- Job: an open, hand-held carrier for one loose, delicate sample, or for one bare wafer.
- Sample: a flexible strip, 46 × 24 mm and 0.14 g, lying in the middle and standing up to 4 mm high. Its delicate area is within 14 mm of the carrier's axis and up to 3 mm high; nothing may touch it. It lifts straight out, and must be stopped if it slides.
- Wafer: 100 ±0.5 mm across, flat, touched only at its edge.
- Stack: ten loaded carriers within 100 mm of height.
- Storage pocket: 125 mm wide.
- Load: a 100 N thumb push in the middle, on a bench, without lasting damage.
- Mass: under 25 g.
- A lid, fitted by hand, may follow. It will be sized to this part and needs a seat and a hold.
- Clean room, 15 to 30 °C, gloved hands, washed in water.
- 1,000 a year, from a shop whose tools have no side slides.

The wafer sets the plan size: a 102 mm seat inside a low rim. The floor is a dish, flat for 48 mm and then rising 2 mm, so a wafer touches it only at the edge and the strip still lies almost wholly over the flat. The rim's foot is almost sharp, at R0.1, to stop a sliding strip.

I injection-mould it in polypropylene, which is light and washable and should bend enough to release a 0.25 mm lid bead. The bead can strip without slides once the dish's own core has drawn out of the rim.

Floor and skirt are 1.7 mm thick. A ring rib and eight radial ribs stiffen the floor against the thumb; the result is to be tested.

Ten carriers at their full 11 mm would reach 110 mm, so each skirt stands on a shoulder 8.5 mm up the carrier below, and ten take 87.5 mm. The ribs' free edges rise outward to clear the rim beneath by 0.3 mm. Eight outside ribs give gloved fingers a hold.

The model, in FreeCAD:

```python
"""Carrier base."""

import FreeCAD as App
import Part
from FreeCAD import Vector
from math import atan2, degrees, hypot, radians, sin, sqrt, tan

BASE_D, BASE_H = 110, 11
WALL = 1.7  # floor and skirt, for a thumb's 100 N
RIM_T = 1.5
DRAFT = 1
SHOULDER_Z, SHOULDER_ROUND = 8.5, 1.2  # the shoulder takes a lid, or the skirt of the next base in a stack
SEAT_D, SEAT_Z = 102, 7.5  # the seat of a 100 mm wafer, SEMI M1 and M9
FLAT_D, FLAT_Z = 48, 5.5  # the flat middle of the dished floor
SEAT_ROUND = 0.1  # all but sharp, so that a sliding sample stops at the rim and doesn't ride up it
LIP_ROUND, EDGE_ROUND = 0.6, 0.5
BEAD_OUT, BEAD_Z, BEAD_FLANK = 0.25, 9.8, 30
RIBS = 8
RIB_W, RIB_ROUND = 1, 0.4
RING_Z = 1.5  # the ribs' free edge at the ring: in a stack it clears the sample below
RIB_END_Z = BASE_H - SHOULDER_Z + 0.3  # and at the seat, where it clears the rim below
GRIP_W, GRIP_OUT, GRIP_H = 3, 0.7, 8  # one at each rib
LINE_W, RING_W = 1, 1.3  # the floor dips over its ribs, in soft hollows that wipe clean
MARK_CIRCLE, DIMPLE_D, SPOT_D = 94, 3.5, 5  # inside a wafer's edge, a dimple between each two ribs
LINE_DEEP, MARK_DEEP = 0.15, 0.2
LEAN = tan(radians(DRAFT))
RIM_R = SEAT_D / 2 + RIM_T
ORIGIN, Y_AXIS, Z_AXIS = Vector(0, 0, 0), Vector(0, 1, 0), Vector(0, 0, 1)


def floor(deep):
    """The dished floor's section, from the axis outward, so far under its face."""
    return [(0, FLAT_Z - deep), (FLAT_D / 2, FLAT_Z - deep), (SEAT_D / 2, SEAT_Z - deep)]


def outline(points, rounds):
    """A closed wire in the xy plane, with some of its corners rounded."""
    corners = [Vector(x, y, 0) for x, y in points]
    stops = []
    for i, corner in enumerate(corners):
        radius = rounds.get(points[i], 0)
        back = (corners[i - 1] - corner).normalize()
        ahead = (corners[(i + 1) % len(corners)] - corner).normalize()
        half = back.getAngle(ahead) / 2
        start = corner + back * (radius / tan(half))
        end = corner + ahead * (radius / tan(half))
        middle = corner
        if radius:
            middle = corner + (back + ahead).normalize() * (radius / sin(half) - radius)
        stops.append((radius, start, middle, end))
    edges = []
    for i, (radius, start, middle, end) in enumerate(stops):
        if radius:
            edges.append(Part.Arc(start, middle, end).toShape())
        edges.append(Part.makeLine(end, stops[(i + 1) % len(stops)][1]))
    return Part.Wire(edges)


def rectangle(length, width, z, radius=0):
    """A rectangle about the z axis, with its corners rounded."""
    x, y = length / 2, width / 2
    corners = [(-x, -y), (x, -y), (x, y), (-x, y)]
    return outline(corners, dict.fromkeys(corners, radius)).translated(Vector(0, 0, z))


def turned(points, rounds):
    """A section turned about the z axis, with some of its corners rounded."""
    section = Part.Face(outline(points, rounds)).rotated(ORIGIN, Vector(1, 0, 0), 90)
    return section.revolve(ORIGIN, Z_AXIS, 360)


def around(shape, start=0):
    """A shape repeated about the z axis, once for each rib."""
    return [shape.rotated(ORIGIN, Z_AXIS, start + i * 360 / RIBS) for i in range(RIBS)]


def dish():
    """The room above the floor and inside the rim."""
    points = [*floor(0), (SEAT_D / 2 + LEAN * (BASE_H - SEAT_Z), BASE_H), (0, BASE_H)]
    return turned(points, {(SEAT_D / 2, SEAT_Z): SEAT_ROUND})


def brink(width, deep):
    """The upper end of a hollow's arc, a little above the face."""
    radius, rise = width ** 2 / (8 * deep) + deep / 2, 2.5 * deep
    return sqrt(rise * (2 * radius - rise)), rise - deep


def hollow(width, deep):
    """The section of a soft hollow under z = 0: a flat arc, which runs on a little above."""
    x, z = brink(width, deep)
    left, right = Vector(-x, 0, z), Vector(x, 0, z)
    arc = Part.Arc(left, Vector(0, 0, -deep), right).toShape()
    return Part.Face(Part.Wire([arc, Part.makeLine(right, left)]))


def dimple(across, deep):
    """A round hollow under z = 0."""
    x, z = brink(across, deep)
    bottom, brim, top = Vector(0, 0, -deep), Vector(x, 0, z), Vector(0, 0, z)
    arc = Part.Arc(bottom, Vector(across / 2, 0, 0), brim).toShape()
    section = Part.Face(Part.Wire([arc, Part.makeLine(brim, top), Part.makeLine(top, bottom)]))
    return section.revolve(ORIGIN, Z_AXIS, 360)


def floor_marks():
    """The ring, the lines over the ribs, the dimples and the round spot in the floor's face."""
    slope = degrees(atan2(SEAT_Z - FLAT_Z, (SEAT_D - FLAT_D) / 2))
    ring_at = Vector(FLAT_D / 2, 0, FLAT_Z)

    def on_floor(shape):
        # on the floor at the ring, with x up the slope
        return shape.rotated(ORIGIN, Y_AXIS, -slope).translated(ring_at)

    reach = (MARK_CIRCLE - FLAT_D) / 2
    mark = Vector(reach, 0, 0)
    line_end = Vector(reach + DIMPLE_D / 2, 0, 0)
    line = (
        hollow(LINE_W, LINE_DEEP)
        .rotated(ORIGIN, Z_AXIS, 90)
        .extrude(line_end)
        .fuse(dimple(LINE_W, LINE_DEEP).translated(line_end))
    )
    ring = hollow(RING_W, MARK_DEEP).translated(ring_at).revolve(ORIGIN, Z_AXIS, 360)
    spot = on_floor(dimple(SPOT_D, MARK_DEEP).translated(mark))
    return (
        ring.fuse(around(on_floor(line)))
        .fuse(around(on_floor(dimple(DIMPLE_D, MARK_DEEP).translated(mark)), start=180 / RIBS))
        .fuse(spot.rotated(ORIGIN, Z_AXIS, 180))
    )


def rib():
    """A radial rib along +x, from the ring into the skirt; its free edge rises with the floor."""
    inner, outer = FLAT_D / 2, (BASE_D - WALL) / 2
    height = SHOULDER_Z - WALL / 2 - RING_Z
    spread = 2 * LEAN * height
    below = Part.Face(Part.makePolygon([
        Vector(inner + RIB_W, -RIB_W, RING_Z),
        Vector(outer + RIB_W, -RIB_W, RING_Z),
        Vector(outer + RIB_W, -RIB_W, RIB_END_Z),
        Vector(SEAT_D / 2 - RIB_W, -RIB_W, RIB_END_Z),
        Vector(inner + RIB_W, -RIB_W, RING_Z),
    ])).extrude(Vector(0, 2 * RIB_W, 0))
    blade = Part.makeLoft([
        rectangle(outer - inner, RIB_W, RING_Z),
        rectangle(outer - inner + spread, RIB_W + spread, RING_Z + height),
    ], True, True)
    return blade.translated(Vector((inner + outer) / 2, 0, 0)).cut(below)


foot, under = BASE_D / 2, SHOULDER_Z - WALL
shoulder, neck = (foot - LEAN * SHOULDER_Z, SHOULDER_Z), (RIM_R, SHOULDER_Z)
relief = (foot - WALL - LEAN * under, under)  # keeps the wall even under the shoulder
lip = RIM_R + BEAD_OUT
bead = [(RIM_R, BEAD_Z), (lip, BEAD_Z + BEAD_OUT / tan(radians(BEAD_FLANK))), (lip, BASE_H)]
ring_root = RIB_W + 2 * LEAN * (FLAT_Z - RING_Z)


def at_rib_root(edge):
    """Whether an edge is one where a radial rib's side meets the ring, the floor or the skirt."""
    box, middle = edge.BoundBox, edge.CenterOfMass
    return (
        box.ZLength > RIB_ROUND / 4
        and RIB_END_Z + RIB_ROUND / 4 < box.ZMax < SHOULDER_Z
        and FLAT_D / 2 < hypot(middle.x, middle.y) < foot - WALL
    )


# Skirt, shoulder, beaded rim and the floor's underside
base = turned(
    [*floor(WALL), relief, (foot - WALL, 0), (foot, 0), shoulder, neck, *bead, (0, BASE_H)],
    {shoulder: SHOULDER_ROUND, neck: EDGE_ROUND, relief: EDGE_ROUND},
)

# Ring rib and radial ribs under the floor
ring_rib = turned(
    [
        (FLAT_D / 2 - RIB_W / 2, RING_Z),
        (FLAT_D / 2 + RIB_W / 2, RING_Z),
        (FLAT_D / 2 + ring_root / 2, FLAT_Z),
        (FLAT_D / 2 - ring_root / 2, FLAT_Z),
    ],
    {},
)
base = base.fuse(ring_rib)
base = base.makeFillet(RIB_ROUND, [
    edge for edge in base.Edges
    if abs(edge.CenterOfMass.z - (FLAT_Z - WALL)) < 0.1 and isinstance(edge.Curve, Part.Circle)
])
base = base.fuse(around(rib())).removeSplitter()
base = base.makeFillet(RIB_ROUND, [edge for edge in base.Edges if at_rib_root(edge)])

# Grip ribs on the skirt
inset = LEAN * GRIP_H
grip = Part.makeLoft([
    rectangle(2 * GRIP_OUT, GRIP_W, 0, EDGE_ROUND),
    rectangle(2 * (GRIP_OUT - inset), GRIP_W - 2 * inset, GRIP_H, EDGE_ROUND - inset),
], True, True)
base = base.fuse(around(grip.translated(Vector(foot, 0, 0)))).removeSplitter()

# The dish, its rounded lip and its marks
base = base.cut(dish())
base = base.makeFillet(LIP_ROUND, [edge for edge in base.Edges if edge.CenterOfMass.z > BASE_H - 0.01])
base = base.cut(floor_marks())

result = base
Part.show(result)
```
